The wrist of a palletizing robot swings on one shaft through the end of its forearm. We need that shaft, 200 a year.

Measured from the middle of the forearm:
- The forearm is bored 50 H7 right through and faced at ±56 mm.
- On each side follow a loose sleeve to ±71 mm and the inner ring of a tapered roller bearing (50 × 80 × 20), small end outward, to ±91 mm. The shaft must clamp this whole stack.
- Covers close both ends. Inside they leave 74 mm diameter, up to 108 mm from the middle.
- The shaft is pushed in from one side, with the opposite bearing already in place. Someone must be able to hold it while it is tightened.
- Each bearing carries up to 7 kN in a hard stop.
- Bearing preload is set elsewhere.

Strength doesn't set this shaft. The load acts 25 mm outside the forearm, so 7 kN bends it with 175 N m, or 14 MPa at 50 mm diameter. I take quenched and tempered 42CrMo4 for its hard seat and for a thread that survives repeated tightening. It is turned, its seat ground, and blackened.

One end has a 56 mm collar, 8 mm thick, that bears on the first inner ring. The other has an M50 × 1.5 thread for a bearing nut, with a relief so that the nut can run up to a loose ring on the second inner ring. Together they clamp 186 mm: the stack of 182 mm and this loose ring. Only the seat beside the collar is an interference fit, drawn at 50.02 mm and to be ground to k5, 50.002 to 50.013 mm. The rest is 49.96 mm, so the shaft slides through forearm, sleeves and far bearing. Two 8 mm holes in the collar's face take a pin spanner. At 206 mm overall it stays inside both covers.

The bearing sets the collar's width. At the small end of the inner ring the roller cage leaves room for a shoulder of about 56 mm, so a 60 mm collar, about 4 mm too wide, can rub on it. The nut is wider still, which is why it has the loose ring under it, 56 mm across and 4 mm thick. To make room for that ring the threaded end reaches 107 mm from the middle, which the cover just allows, with 1 mm to spare. The ring is a piece of its own: I ask the designer of the sleeves to add it, in steel, with a bore of 50.1 mm.

CAD program (FreeCAD, mm):

```python
"""Wrist shaft. ."""

import FreeCAD as App
import Part
from FreeCAD import Vector

SLIP, TIGHT = 0.04, 0.02  # play of a located fit; interference of a bearing ring (k5, N7)


def turned(profile):
    """A solid of revolution about Z from (radius, z) points."""
    points = [Vector(r, 0, z) for r, z in profile]
    face = Part.Face(Part.makePolygon(points + points[:1]))
    return face.revolve(Vector(0, 0, 0), Vector(0, 0, 1), 360)


COVER_SPIGOT = 5
PIVOT_BEARING = (50, 80, 20)
WRIST_R = 95
WRIST_FACE = WRIST_R + 1
PIVOT_SEAT = PIVOT_BEARING[0] + TIGHT


def nut_end(face):
    """A journal's end for a bearing nut that bears at z = face: relief, thread M50 x 1.5 and chamfer."""
    r = (PIVOT_BEARING[0] - SLIP) / 2
    return [(r, face - 5), (r - 1.25, face - 5), (r - 1.25, face - 2), (r, face - 2), (r, face + 10.5), (r - 1.5, face + 12), (0, face + 12)]


WRIST_CONE_W = WRIST_FACE - COVER_SPIGOT  # the small end of each bearing's inner ring
CONE_SHOULDER, NUT_RING = 56, 4  # widest shoulder that clears the roller cage there; thickness of the loose ring under the nut
WRIST_NUT_W = WRIST_CONE_W + NUT_RING
WRIST_SHAFT_PROFILE = [(0, -WRIST_CONE_W - 8), (CONE_SHOULDER / 2 - 1, -WRIST_CONE_W - 8), (CONE_SHOULDER / 2, -WRIST_CONE_W - 7),
                       (CONE_SHOULDER / 2, -WRIST_CONE_W), (PIVOT_SEAT / 2, -WRIST_CONE_W),
                       (PIVOT_SEAT / 2, 19 - WRIST_CONE_W),
                       ((PIVOT_BEARING[0] - SLIP) / 2, 20 - WRIST_CONE_W), *nut_end(WRIST_NUT_W)]

drill = turned([(0, 0), (8 / 2, 0), (8 / 2, 10), (0, 10 + 0.6 * 8 / 2)])
wrist_shaft_holes = [drill.translated(Vector(x, 0, -WRIST_CONE_W - 8)) for x in (35 / 2, -35 / 2)]  # a face spanner holds the shaft here while its nut is tightened

result = turned(WRIST_SHAFT_PROFILE).cut(wrist_shaft_holes)
Part.show(result)
```
